Radiation at 26.6 GHz must not leave the seam between two plated half-shells; this part closes it, at 0 to 70 °C, in 100,000 modules a year. It sits in a lower-shell groove 0.8 wide and 0.3 deep, under an upper-shell rebate 0.75 wide and 0.5 high. The groove runs round a tongue with this half-outline (x from the cage's stop, y from the middle, mm): (-61.85, 5.45), (-56, 5.45), (-56, 7.8), (-39.3, 7.8), (-39.3, 5.9), (-26.4, 5.9), (-26.4, 7.8), (-6.9, 7.8). The seam is at z 2.6, and at 3.5 behind x -29.45. At the screws, (-37, ±7.35), metal of radius 1.35 closes it, and only 0.5 of groove passes. Two slots in the lower shell, x -30.1 to -26.95 and y 7.45 to 8.25 on either side, take the release slider's fingers; they cut 0.25 into the groove's edge at x -27.2 and must stay free of rubber. At x -62 a fibre opening, 4.6 wide at the seam and narrowing upward by 1 degree a side, must be shut up to z 6.05, over a lower-shell rib 3.76 wide that reaches z 5.55.

The seal has to conduct, follow a stepped path and yield without forcing the thin shells apart. Silicone filled with nickel-graphite, 50 Shore A, does this. It is pressed and cured onto the lower shell, so there is no limp frame to lay in by hand.

A foot fills the groove and runs unbroken past the screws, where the bead stops. The bead is 0.5 wide at its base and 0.75 high. The rebate is 0.5 high, so closing takes 0.25 off a total of 1.05, or 24%. Rubber needs room to move: foot and bead have a section of 0.52 mm² in a space of 0.24 + 0.375 = 0.615, so they fill 85%. The bead's sides taper by 9.5 degrees to leave the mould.

At the fibre opening the rubber climbs over the rib, 0.5 thick on top, and presses at least 0.08 into each side.

CAD program (CadQuery, mm):

```python
"""Shielding gasket. Bonds to the lower shell as it cures. It is moulded onto it rather than dispensed"""

import math

import cadquery as cq

WIDTH, HEIGHT, BELLY = 18.35, 8.5, 1.6
HALF, TOP = WIDTH / 2, BELLY + HEIGHT
WALL_END = -3.1
SHOULDER = -29.6
SEAM, REAR_SEAM, SEAM_STEP, DRAFT = 2.6, 3.5, SHOULDER, 1
FRONT = -83.5
BAY_HALF = 5.6
FIBRE_GATE = 2.3
PLAY = 0.15
BEAD_GROOVE = (0.8, 0.3)
BEAD = (0.5, 0.75)
BEAD_DRAFT = 9.5
GATE_BEAD, GATE_SQUEEZE = 0.5, 0.08
BOSS, BYPASS = 1.35, 0.5  # both shells keep metal to this radius round the middle screws; only the foot passes, so wide
SINK = 0.1
BODY_SCREWS = [(x, side * 7.35, BELLY + SINK) for x in (-37, -4.7) for side in (-1, 1)]
DIP_Y = 7.85
FINGER_END = SHOULDER + 2.3
CARD_FRONT, CARD_HALF, WAIST_HALF, WAIST_X, NOTCH_X = -56, 7.8, 5.9, (-39.3, -26.4), -6.5
BEAD_END = NOTCH_X - 0.4
PORT_Z = 6.75
FERRULE_X = -73
MT = (8, 6.4, 2.5)
KEEPER = 0.3
CLIP = 1.5
KEEPER_X = FERRULE_X + MT[0]
BULKHEAD_X = KEEPER_X + KEEPER + CLIP
GATE_X = BULKHEAD_X + 1.2


def symmetric(half):
    """A closed outline from its +y half."""
    return [*half, *[(x, -y) for x, y in reversed(half)]]


def card_edge(grow, end):
    """Half the board's outline inside the shells, grown outward, as far as x = end."""
    wide, narrow = CARD_HALF + grow, WAIST_HALF + grow
    return [(CARD_FRONT - grow, wide), (WAIST_X[0] + grow, wide), (WAIST_X[0] + grow, narrow), (WAIST_X[1] - grow, narrow),
            (WAIST_X[1] - grow, wide), (NOTCH_X + grow, wide), (NOTCH_X + grow, narrow), (end, narrow)]


def tongue_edge(grow):
    """Half the outline of the lower shell's tongue, which laps the seam from the bulkhead back and carries the board."""
    bay = BAY_HALF - PLAY + grow
    return [(GATE_X + PLAY - grow, bay), (CARD_FRONT - grow, bay), *card_edge(grow, WALL_END)]


def tongue_plan(grow=0, z=0, lean=0):
    """The tongue's rounded outline at this height; lean offsets it further, corner arcs included."""
    points = [(x, y, z) for x, y in symmetric(tongue_edge(grow + lean))]
    face = cq.Face.makeFromWires(cq.Wire.makePolygon(points, close=True))

    def corners(outward):
        return [v for v in face.Vertices()
                if v.X < WALL_END - 1 and (abs(v.Y) > 7 or v.X < GATE_X + 1) == outward]

    face = face.fillet2D(0.4 + lean, corners(True))
    face = face.fillet2D(0.4 - lean, corners(False))
    return face.outerWire()


def tongue(grow=0):
    return cq.Workplane("XY").add(tongue_plan(grow)).toPending().extrude(TOP)


def leaning_tongue(grow, z, lean):
    """The tongue's outline over the height of the bead, offset by lean at the top."""
    wires = [tongue_plan(grow, z), tongue_plan(grow, z + BEAD[1], lean)]
    return cq.Workplane(obj=cq.Solid.makeLoft(wires, True))


def bosses(grow=0):
    """The metal round the two middle screws, grown outward."""
    return cq.Workplane("XY").pushPoints([(x, y) for x, y, _ in BODY_SCREWS[:2]]).circle(BOSS + grow).extrude(TOP)


def gasket_groove(high):
    """The groove round the tongue, inside the middle screws and up the seam's step, to this height over the seam."""
    step, (width, depth) = SEAM_STEP + PLAY, BEAD_GROOVE
    profile = (
        cq.Workplane("XZ")
        .polyline([(FRONT, SEAM - depth), (step + depth, SEAM - depth), (step + depth, REAR_SEAM - depth), (BEAD_END, REAR_SEAM - depth),
                   (BEAD_END, REAR_SEAM + high), (step - high, REAR_SEAM + high), (step - high, SEAM + high), (FRONT, SEAM + high)])
        .close()
        .extrude(HALF, both=True)
    )
    return tongue(width).cut(bosses()).cut(tongue().cut(bosses(BYPASS))).intersect(profile)


def bead_run(x0, x1, z):
    """The bead between these x, laid on the seam at this height and narrowing upward on every side."""
    height = BEAD[1]
    lean = height * math.tan(math.radians(BEAD_DRAFT))
    length = (
        cq.Workplane("XZ")
        .polyline([(x0, z), (x1, z), (x1 - lean, z + height), (x0 + lean, z + height)])
        .close()
        .extrude(HALF, both=True)
    )
    run = leaning_tongue(PLAY + BEAD[0], z, -lean).intersect(length).cut(leaning_tongue(PLAY, z, lean))
    for x, y, _ in BODY_SCREWS[:2]:
        boss = cq.Solid.makeCone(BOSS + PLAY, BOSS + PLAY + lean, height, cq.Vector(x, y, z), cq.Vector(0, 0, 1))
        run = run.cut(cq.Workplane(obj=boss))
    return run


def finger_slots():
    x0, x1 = SEAM_STEP - 0.5, FINGER_END + 0.35
    return (
        cq.Workplane("XY", origin=(0, 0, REAR_SEAM))
        .pushPoints([((x0 + x1) / 2, -DIP_Y), ((x0 + x1) / 2, DIP_Y)])
        .rect(x1 - x0, 0.8)
        .extrude(BEAD[1], both=True)
    )


def gate_rib():
    """Shuts the bulkhead's gate under the fibres; the gasket climbs over it."""
    foot, half = SEAM - BEAD_GROOVE[1], FIBRE_GATE + GATE_SQUEEZE - GATE_BEAD
    return (
        cq.Workplane("XY", origin=(GATE_X - 0.15, 0, foot))
        .rect(1.3, 2 * half)
        .extrude(PORT_Z - 0.7 - GATE_BEAD - foot, taper=DRAFT)
    )


step, depth = SEAM_STEP + PLAY, BEAD_GROOVE[1]
gasket = gasket_groove(0)
for run in ((FRONT, step + depth, SEAM), (step, BEAD_END, REAR_SEAM)):
    gasket = gasket.union(bead_run(*run))
gasket = gasket.cut(finger_slots())
gate = (
    cq.Workplane("XY", origin=(GATE_X + (PLAY - GATE_BEAD) / 2, 0, SEAM - depth))
    .rect(GATE_BEAD + PLAY, 2 * (FIBRE_GATE + GATE_SQUEEZE))
    .extrude(PORT_Z - 0.7 - SEAM + depth)
)
gasket = gasket.union(gate).cut(gate_rib())

result = gasket
```
